This is the lower half of a folding quadcopter's egg-shaped body, an ellipsoid 50 mm across and 64 mm tall; 100,000 are needed a year. Heights are from the ground: it meets the middle shell at 32 mm, where four tabs 3.8 mm wide hang inside it, 9.9 mm either side of centre at front and rear. Four arms, 9.3 mm wide, fold into it on the diagonals, and their propellers (36.8 mm across, blades 6.2 mm wide) then stand upright inside, centred 26.5 mm up. It also carries an 8 mm button on the axis, four landing-ring pegs of 1.4 mm at 11.3 mm radius, and four catches on 1 mm pivots, 7.8 mm out and 5.9 mm up. A latch cover is screwed down 9 mm either side of the axis. A 6.3 mm lens barrel crosses the joint at 32.4 mm. Its camera board, 0.8 mm thick, stands in this half with its foot at 18 mm and its front face 17.4 mm ahead of the axis. At the rear the cell's foot hangs at 14 mm, carried by the leg of a rod guide; this leg ends at 13.5 mm, 12.7 mm behind the axis, and needs backing from below when a charging plug is pushed in. Two 1.4 mm screws, 22.3 mm either side of the axis, hold the middle shell. Use is indoors.

So many small seats in one piece, at 100,000 a year, call for injection-moulded ABS. The skin is 0.9 mm thick. Each arm gets a slot 10.2 mm wide at the joint, which draft narrows to 9.7 mm at the foot, still 0.2 mm clear of the arm on each side.

Side walls line the slots. The stowed blades stand further in than most of these walls, whose inner edges are bevelled to turn the blades into the slots as the arms open. Near the floor, neighbouring walls meet in pillars that end 11.2 mm above the ground, which close the gap behind them. Two of these pillars also take the latch cover's screws.

The catches' pivots drop into seats that are open at the top, so they need no side cores. Two low ramps in each slot support the folded arm's end. Windows of 4 × 1.9 mm catch the tabs; they are the only features that need slides. Two wells in the sides lead screws up to the joint, with their heads seated at 30.8 mm.

CAD program (CadQuery, mm):

```python
"""Lower shell."""

import math
import cadquery as cq

STATIONS = (45, 135, 225, 315)  # rear right, rear left, front left, front right
DRAFT = 0.55
SLOPE = math.tan(math.radians(DRAFT))
EGG_R, EGG_H = 25, 64
EQUATOR = EGG_H / 2
WALL = 0.9
FLAT_Z = 2.4
FLOOR_Z = FLAT_Z + WALL
SLOT_HALF, SLOT_FOOT, SLOT_CORNER = 5.1, 5.6, 1.5
LINER = 0.82  # a slot's side wall at the seam; its draft thickens it from there
ROOT_R, FLOOR_R = 0.5, 2  # inside, where those walls meet skin and floor, and where the floor runs into the skin
PILLAR_R, PILLAR_D, PILLAR_Z = 9, 3.5, 11.2  # the walls of neighbouring slots meet in a pillar, so that no stowed blade gets behind them
LINER_LOW = ((16.3, EQUATOR), (15.3, 22.5), (13, 15.7), (8.6, PILLAR_Z))
LINER_END, BAY_X, LINER_BEVEL = 6, 11.75, 0.4  # how far in the walls reach at the foot, and beside the cell
LENS_HOLE, LENS_Z = 6.5, 32.4
WINDOW_X, WINDOW_Y, WINDOW_Z, WINDOW_W, WINDOW_H = 9.9, 20.4, 28.2, 4, 1.9
TAB_OUT = 24.05
TAB_PLAY = 0.1
WELL_X = 22.3
WELL_D = 3
WELL_SEAT = 30.8
WELL_OVAL = (19.5, 24.7)
PILOT = 1.1
CLEAR = 1.6
LONG_SCREW = 8
TIP_ROOM = 0.6
RING_D = 24
RING_W = 1.4
POST_R = (RING_D - RING_W) / 2
POST_TOP = 6
POST_HOLE, POST_BOSS = 1.6, 3.4  # the pegs are cemented in
HINGE_X = 15.5
HINGE_Z = 53.5
TIP_X = 62.8
TIP_Z = 51.8
TIP_LEAN = 37
RAMP_X, RAMP_Z = (12, 13.7), 6.85  # the closed arm's end rests on two ramps, which lie 0.4 under the blade's sweep
HOOK_HALF = 2.3
BUTTON_D = 8
BUTTON_PLAY = 0.3
PIVOT_X, PIVOT_Z, PIVOT_D, PIVOT_HALF, CATCH_HALF, CATCH_PLAY = 7.8, 5.9, 1, 2.9, 1.6, 0.2
COVER_Z = 6.45
EAR_H = 2
PCB = 0.8
CAM_BOARD_Y = -17.4
CAM_BOARD_Z = (18, 45.3)
GROOVE_X, GROOVE_DEPTH, GROOVE_PLAY = 4.8, 2.5, 0.1
HATCH_HALF, HATCH_Y, HATCH_FOOT, HATCH_GAP = 3.5, (11.95, 13.45), 13.5, 0.1  # the rod guide's leg carries the cell and shuts its bay
ARM_AXIS_Z = HINGE_Z - HINGE_X
SIDES = (1, -1)


def slot_half(z):
    return SLOT_HALF - SLOPE * abs(z - EQUATOR)


def pad(x0, x1, y0, y1, z0, z1):
    """A block that has these sizes at z0 and narrows toward z1, by the draft."""
    width, depth, less = abs(x1 - x0), abs(y1 - y0), 2 * SLOPE * abs(z1 - z0)
    return (
        cq.Workplane("XY", origin=((x0 + x1) / 2, (y0 + y1) / 2, z0))
        .rect(width, depth)
        .workplane(offset=z1 - z0)
        .rect(width - less, depth - less)
        .loft(ruled=True)
    )


def boss(x, y, d, tip, root):
    """A drafted round that is d across at its tip."""
    height = abs(root - tip)
    return cq.Workplane(obj=cq.Solid.makeCone(d / 2, d / 2 + SLOPE * height, height, cq.Vector(x, y, tip), cq.Vector(0, 0, root - tip)))


def at_stations(shape):
    solids = shape.solids().vals()
    return cq.Workplane().newObject([solid.rotate(cq.Vector(0, 0, 0), cq.Vector(0, 0, 1), angle) for angle in STATIONS for solid in solids])


def egg(inset, z0, z1=EGG_H + 1.0, start=STATIONS[0]):
    """The egg, or a body that far inside its skin, between two heights."""
    section = (
        cq.Sketch()
        .push([(0, EQUATOR)])
        .ellipse(EGG_R - inset, EQUATOR - inset)
        .push([(EGG_R, (z0 + z1) / 2)])
        .rect(2 * EGG_R, z1 - z0, mode="i")
    )
    return cq.Workplane("XZ").placeSketch(section).revolve(360, (0, 0, 0), (0, 1, 0)).rotate((0, 0, 0), (0, 0, 1), start)


def lens_room():
    return cq.Workplane("XZ", origin=(0, 2 - EGG_R, LENS_Z)).circle(LENS_HOLE / 2).extrude(3)


def slot(end, x0):
    """An arm's slot from the seam to its foot."""
    past = EQUATOR + 1
    return (
        cq.Workplane("YZ", origin=(x0, 0, 0))
        .polyline([(-SLOT_HALF - SLOPE, past), (SLOT_HALF + SLOPE, past), (slot_half(end), end), (-slot_half(end), end)])
        .close()
        .extrude(EGG_R + 1 - x0)
        .edges("|X and <Z")
        .fillet(SLOT_CORNER)
    )


def liners(edge, x0, end, sides=SIDES):
    """A slot's side walls, from the seam to the foot (x0, end) of their inner end. Their free inner edge is bevelled, to turn an outgoing blade into the slot."""
    back, lean = SLOT_HALF + LINER, SLOPE * abs(end - EQUATOR)
    cut_back = cq.Workplane("XZ").spline(edge).lineTo(0, edge[-1][1]).lineTo(0, EQUATOR).close()
    bevel = cq.Face.makeFromWires(cut_back.val())
    faces = cq.Workplane("YZ")
    for side in sides:
        faces = faces.polyline([(side * SLOT_HALF, EQUATOR), (side * back, EQUATOR), (side * (back + lean), end), (side * slot_half(end), end)]).close()
    walls = (
        cq.Workplane("XZ")
        .polyline([(x0 + lean, EQUATOR), (x0, end), (EGG_R, end), (EGG_R, EQUATOR)])
        .close()
        .extrude(2 * back, both=True)
        .cut(cut_back.extrude(2 * back, both=True))
        .intersect(faces.extrude(EGG_R + 1))
    )
    for side in sides:
        start = bevel.translate(cq.Vector(-LINER_BEVEL, side * (SLOT_HALF + 2 * LINER_BEVEL), 0))
        walls = walls.cut(cq.Solid.extrudeLinear(start, cq.Vector(1, -side, 0).normalized() * 2))
    return walls


def bay_walls(end):
    """The two walls beside the cell run further in."""
    edge = ((BAY_X, EQUATOR), (BAY_X - 2 * SLOPE * abs(end - EQUATOR), end))
    pair = cq.Workplane()
    for angle, side in zip(STATIONS, SIDES):
        pair = pair.union(liners(edge, LINER_END, end, sides=[side]).rotate((0, 0, 0), (0, 0, 1), angle))
    return pair


def inside_skin(edge):
    """Whether an edge lies on the inner face of the skin or the floor."""
    x, y, z = edge.positionAt(0.5).toTuple()
    return math.isclose(z, FLOOR_Z, abs_tol=0.001) or math.isclose(math.hypot(math.hypot(x, y) / (EGG_R - WALL), (z - EQUATOR) / (EQUATOR - WALL)), 1, abs_tol=0.001)


def wall_root(edge):
    """The inside corners where the backs of the slots' walls meet the skin."""
    return abs(edge.endPoint().z - edge.startPoint().z) > EQUATOR / 2 and inside_skin(edge)


def wall_foot(edge):
    """The inside corners where the slots' walls and their pillars stand on the floor."""
    x, y, _ = edge.positionAt(0.5).toTuple()
    at_wall = slot_half(0) < abs(abs(x) - abs(y)) / math.sqrt(2) < SLOT_HALF + LINER / 2 and math.hypot(x, y) < RAMP_X[0]
    return at_wall and inside_skin(edge)


def pillar_nose(edge):
    x, y, _ = edge.positionAt(0.5).toTuple()
    return edge.Length() > PILLAR_Z / 2 and math.hypot(x, y) < PILLAR_R - PILLAR_D / 2 + 0.1


def pillar(tip, root):
    """A round on the x axis, flush with the slots on both its sides."""
    return boss(PILLAR_R, 0, PILLAR_D, tip, root).cut(at_stations(slot(0, 0)))


def side_pair(section, y0, y1):
    """A section in the slot's middle plane, drawn out on both sides from y0 to y1."""
    pair = cq.Workplane()
    for side in SIDES:
        pair = pair.union(cq.Workplane("XZ", origin=(0, side * y0, 0)).polyline(section).close().extrude(-side * (y1 - y0)))
    return pair


def window_room(side):
    """The two snap windows of the front or the rear panel."""
    return (
        cq.Workplane("XZ", origin=(0, side * WINDOW_Y, WINDOW_Z))
        .pushPoints([(-WINDOW_X, 0), (WINDOW_X, 0)])
        .rect(WINDOW_W, WINDOW_H)
        .extrude(-side * 5)
    )


def tab_channels():
    """The tabs' ways inside the lower shell, from the seam down to the windows."""
    base, height = (0, 0, WINDOW_Z + WINDOW_H / 2), EQUATOR - WINDOW_Z
    return (
        cq.Workplane("XY", origin=base)
        .rarray(2 * WINDOW_X, 2 * (WINDOW_Y + 2), 2, 2)
        .rect(WINDOW_W, 4)
        .extrude(height)
        .intersect(cq.Workplane("XY", origin=base).circle(TAB_OUT + TAB_PLAY / 2).extrude(height))
    )


def well_ovals():
    """The screw wells' mouths in the side panels."""
    low, high = WELL_OVAL
    mouth = (
        cq.Sketch()
        .push([(0, low)])
        .ellipse(WELL_D / 2 + SLOPE * (WELL_SEAT - low) - 0.03, high - low)
        .push([(0, low - 9 / 2)])
        .trapezoid(WELL_D + 0.35, 9, 90 - DRAFT)
        .clean()
    )
    room = cq.Workplane("YZ", origin=(WELL_X, 0, 0)).placeSketch(mouth).extrude(WELL_D)
    return room.union(room.rotate((0, 0, 0), (0, 0, 1), 180))


def ring_places():
    return [(POST_R * math.cos(k * math.pi / 2), POST_R * math.sin(k * math.pi / 2)) for k in range(4)]


seat_y, slope = CATCH_HALF + CATCH_PLAY, math.tan(math.radians(TIP_LEAN))
tip = (TIP_Z - ARM_AXIS_Z, HINGE_X + HINGE_Z - TIP_X)  # a point of the closed arm's end
ramp = [(RAMP_X[0] - 0.05, FLAT_Z), (RAMP_X[1], FLAT_Z), (RAMP_X[1], tip[1] + slope * (tip[0] - RAMP_X[1])), (tip[0] - (RAMP_Z - tip[1]) / slope, RAMP_Z), (RAMP_X[0], RAMP_Z)]
pillars = [(PILLAR_R * x / POST_R, PILLAR_R * y / POST_R) for x, y in ring_places()]
board_y, groove_z, groove = CAM_BOARD_Y + PCB / 2, CAM_BOARD_Z[0] + GROOVE_DEPTH, (PCB + GROOVE_PLAY) / 2

walls = (
    cq.Workplane()
    .union(at_stations(liners(LINER_LOW, LINER_END, FLAT_Z)))
    .union(bay_walls(PILLAR_Z + 1))
    .union(at_stations(pillar(PILLAR_Z, FLAT_Z).rotate((0, 0, 0), (0, 0, 1), -STATIONS[0])))
    .intersect(egg(WALL / 2, FLAT_Z + WALL / 2))
)
walls = walls.edges().filter(pillar_nose).fillet(ROOT_R)  # the pillars' noses

hollow = egg(WALL, FLOOR_Z, start=90).faces("<Z").edges().fillet(FLOOR_R)

station = cq.Workplane()
for side in SIDES:
    station = station.union(pad(PIVOT_X - 1.5, PIVOT_X + 1.75, side * seat_y, side * (PIVOT_HALF + 0.1), FLAT_Z, COVER_Z - 0.1))  # the catch's bearing
bearing = (
    cq.Sketch()
    .push([(PIVOT_X, PIVOT_Z + 1 - CATCH_PLAY / 4)])
    .slot(2, PIVOT_D + CATCH_PLAY, angle=90)
    .push([(PIVOT_X, PIVOT_Z + 0.2)])
    .trapezoid(PIVOT_D + 0.8, 0.6, 50, angle=180)  # lead-in
    .clean()
)
station = station.cut(cq.Workplane("XZ").placeSketch(bearing).extrude(PIVOT_HALF + 0.3, both=True))

stops = (  # the closed arms rest on them
    cq.Workplane()
    .union(at_stations(side_pair(ramp, HOOK_HALF + 0.4, SLOT_HALF + 0.2)))
    .intersect(boss(0, 0, 2 * RAMP_X[1] + 0.3, RAMP_Z, FLAT_Z))
    .intersect(egg(0.1, FLAT_Z + WALL / 2))
)

inside = cq.Workplane().union(at_stations(station))
for x, y in ring_places():
    inside = inside.union(boss(x, y, POST_BOSS, POST_TOP + WALL, FLAT_Z))
inside = inside.union(pad(-HATCH_HALF - 1.45, HATCH_HALF + 1.45, HATCH_Y[0] + 0.2, HATCH_Y[1] - 0.2, FLAT_Z, HATCH_FOOT - HATCH_GAP))  # the rod guide's leg stands on this wall when the charging plug is pushed in
inside = inside.union(pad(-0.5, 0.5, HATCH_Y[1] - 0.7, EGG_R, FLAT_Z, HATCH_FOOT - HATCH_GAP))  # a rib under the cell
for side in SIDES:
    inside = inside.union(boss(side * WELL_X, 0, WELL_D + 2 * WALL, EQUATOR, 10))
    inside = inside.union(pad(side * (GROOVE_X - 0.56), side * (GROOVE_X + 0.56), -EGG_R, CAM_BOARD_Y + PCB + 1.3, 8, groove_z))
grooves = (  # the camera board's grooves, with a lead-in
    cq.Sketch()
    .push([(board_y, CAM_BOARD_Z[0] - GROOVE_PLAY + GROOVE_DEPTH / 2)])
    .rect(2 * groove, GROOVE_DEPTH)
    .push([(board_y, groove_z - 0.3)])
    .trapezoid(2 * groove + 1.2, 1, 55, angle=180)
    .clean()
)
inside = (
    inside.cut(cq.Workplane("YZ").placeSketch(grooves).extrude(GROOVE_X + 0.7, both=True))
    .intersect(egg(WALL / 2, FLAT_Z + WALL / 2))
)

shell = egg(0, FLAT_Z, EQUATOR).cut(hollow).cut(at_stations(slot(SLOT_FOOT, LINER_END))).union(walls).union(stops)
shell = shell.edges().filter(wall_foot).fillet(ROOT_R)
shell = shell.edges().filter(wall_root).fillet(ROOT_R)
shell = shell.union(inside)
shell = shell.cut(lens_room()).cut(window_room(1)).cut(window_room(-1)).cut(tab_channels())
for side in SIDES:
    shell = shell.cut(boss(side * WELL_X, 0, WELL_D, WELL_SEAT, 10))
shell = (
    shell.cut(well_ovals())
    .cut(cq.Workplane("XY", origin=(0, 0, WELL_SEAT)).pushPoints([(-WELL_X, 0), (WELL_X, 0)]).circle(CLEAR / 2).extrude(2, both=True))
    # two take screws, two are only cored
    .cut(cq.Workplane("XY", origin=(0, 0, PILLAR_Z + EAR_H - LONG_SCREW - TIP_ROOM)).pushPoints(pillars).circle(PILOT / 2).extrude(LONG_SCREW))
    .cut(cq.Workplane("XY").pushPoints(ring_places()).circle(POST_HOLE / 2).extrude(POST_TOP))
    .cut(cq.Workplane("XY").circle((BUTTON_D + BUTTON_PLAY) / 2).extrude(FLOOR_Z + 1))
)

result = shell
```
